A robot's forearm leaves its elbow joint at a right angle, and this hollow corner joins the two. The wires run through it.

Both connections are alike. Their axes cross at 90°, and each connection plane lies 68 mm from the crossing. The mating flange has twelve face teeth, 73 to 92 mm across, which reach 1.2 mm past the plane with 30° flanks and 1 mm tips. One tooth has a 4 mm tip and carries a 3 mm pin, 4.5 mm proud, on a 79 mm circle; it lies on the side toward which the other connection faces. A clamp grips a 92 mm ridge, necked to 85 mm by a 30° flank that starts 2.5 mm behind the plane. A rubber ring, 118 mm across, covers 7 mm behind the plane and seals on a shoulder there.

The corner passes on 150 N m, as twist at one end and bending at the other. It works beside people, at IP54. 5,000 are needed each year.

Strength hardly matters here: even in the clamp necks, 85 mm across with a 73 mm bore, 150 N m gives only about 5.5 MPa. Casting sets the wall.

The outside is a quarter bend, 118 mm across, flush with the rubber rings and without corners to hurt anyone. Inside it opens to 111 mm, while the mouths are only 73 mm. No steel core could be drawn out, so A356 is gravity die cast on a sand core. The connections are then turned and milled and the skin is powder coated.

A 7 mm web closes each end between skin and clamp neck, and the neck has 6 mm of wall. The 1.2 mm radius at its foot keeps the corner from being sharp.

The tooth hollows are deeper than the teeth, so the flanks alone bear. The wide hollow has 1 mm to spare, which leaves location to the eleven like teeth. A 3.4 mm hole takes the pin; in any other position the pin holds the flanges apart. The edges beside the rings are broken by 0.3 mm.

The model, in CadQuery:

```python
"""Elbow bend."""

import math
import cadquery as cq

UPPER_OFFSET = 176
FORE_OFFSET = 39
EDGE = 0.3  # turned edges that a hand meets are broken by so much
CLEAR = {3: 3.4, 4: 4.5, 5: 5.5, 8: 8.5}
FLANK = 30  # of ridges and face teeth
RIDGE_IN, RIDGE_HIGH, RIDGE_HALF, NECK_WALL, NECK_FILLET = 13, 3.5, 2.5, 6, 1.2
PORT_WEB = 7
TOOTH_TIP, HOLLOW_FACE, TOOTH_ROOT = -1.2, 0.5, 0.8
TOOTH_FLAT = 1
INDEX_HOLLOW = 5  # the wide tooth's flanks stand 0.25 clear, so that only the evenly spaced, like teeth bear
INDEX_PIN, INDEX_PROUD = (3, 10), 4.5  # in the wide tooth: turned wrongly, the ridges stand too far apart for the clamp


def tan(degrees):
    return math.tan(math.radians(degrees))


# the medium joint
r = 59
out = 69  # to the middle of the flat ring at the output
band = 14
wall = 3.5
teeth = 12
half = band / 2
ridge_r = r - RIDGE_IN
neck_r = ridge_r - RIDGE_HIGH
mouth_r = neck_r - NECK_WALL
room_r = r - wall

BEND_PORT = UPPER_OFFSET - FORE_OFFSET - out
BEND_R = BEND_PORT - half
RIDGE_ROOT = RIDGE_HALF + RIDGE_HIGH * tan(FLANK)


def tooth_flats(index):
    """Each tooth's angle and the width of its tip; the first is the wider indexing tooth."""
    return [(k * 360 / teeth, TOOTH_FLAT if k else index) for k in range(teeth)]


def tooth_wedges():
    """The hollows that take the face teeth. They are deeper than the teeth, so that only the flanks bear."""
    floor, top = TOOTH_TIP - TOOTH_FLAT / 2 * tan(FLANK), TOOTH_ROOT + 0.1
    run = (top - floor) / tan(FLANK)
    wedges = []
    for angle, flat in tooth_flats(INDEX_HOLLOW):
        side = (flat - TOOTH_FLAT) / 2
        vee = [(-side - run, top), *([(-side, floor)] if side else []), (side, floor), (side + run, top)]
        wedges.append(
            cq.Workplane("YZ", origin=(mouth_r - 1.5, 0, 0))
            .polyline(vee).close()
            .extrude(ridge_r - mouth_r + 2.5)
            .rotate((0, 0, 0), (0, 0, 1), angle)
        )
    return wedges


def port_ring():
    """From the edge of the flat ring to the bore: a clamp ridge, with the hollows in its face."""
    ring = (
        cq.Workplane("XZ")
        .moveTo(ridge_r, -half - 1)
        .lineTo(ridge_r, -half)
        .lineTo(neck_r + NECK_FILLET, -half)
        .tangentArcPoint((-NECK_FILLET, NECK_FILLET))
        .lineTo(neck_r, -RIDGE_ROOT)
        .lineTo(ridge_r, -RIDGE_HALF)
        .lineTo(ridge_r, HOLLOW_FACE)
        .lineTo(mouth_r, HOLLOW_FACE)
        .lineTo(mouth_r, -half - 1)
        .close()
        .revolve(360, (0, 0), (0, 1))
    )
    for wedge in tooth_wedges():
        ring = ring.cut(wedge)
    index_hole = (
        cq.Workplane("XY", origin=(neck_r - NECK_WALL / 2, 0, TOOTH_TIP))
        .circle(CLEAR[INDEX_PIN[0]] / 2)
        .extrude(-(INDEX_PROUD + 0.7))
    )
    return ring.cut(index_hole)


BEND_PORTS = (
    cq.Plane((0, 0, BEND_PORT), (1, 0, 0), (0, 0, 1)),
    cq.Plane((BEND_PORT, 0, 0), (0, 0, 1), (1, 0, 0)),
)


def bend_body(radius):
    return (
        cq.Workplane("XY", origin=(0, 0, BEND_R))
        .circle(radius)
        .revolve(90, (BEND_R, 0), (BEND_R, -1))
    )


def bend_room():
    web = BEND_PORT - half - PORT_WEB
    size = 4 * r
    within = cq.Workplane("XY").box(size, size, size).translate((web - size / 2, 0, web - size / 2))
    room = bend_body(room_r).intersect(within)
    for plane in BEND_PORTS:
        mouth = (
            cq.Workplane(plane)
            .workplane(offset=-half - PORT_WEB - 1)
            .circle(mouth_r)
            .extrude(2 * band)
        )
        room = room.union(mouth)
    return room


shoulder = -half
broken_edge = (
    cq.Workplane("XZ")
    .polyline([(r - 2 * EDGE, shoulder + EDGE), (r + EDGE, shoulder + EDGE), (r + EDGE, shoulder - 2 * EDGE)])
    .close()
    .revolve(360, (0, 0), (0, 1))
)
ring = port_ring()

bend = bend_body(r)
for plane in BEND_PORTS:
    place = cq.Location(plane)
    bend = bend.cut(cq.Workplane(obj=broken_edge.val().moved(place)))
    bend = bend.union(cq.Workplane(obj=ring.val().moved(place)))
bend = bend.cut(bend_room())

result = bend
```
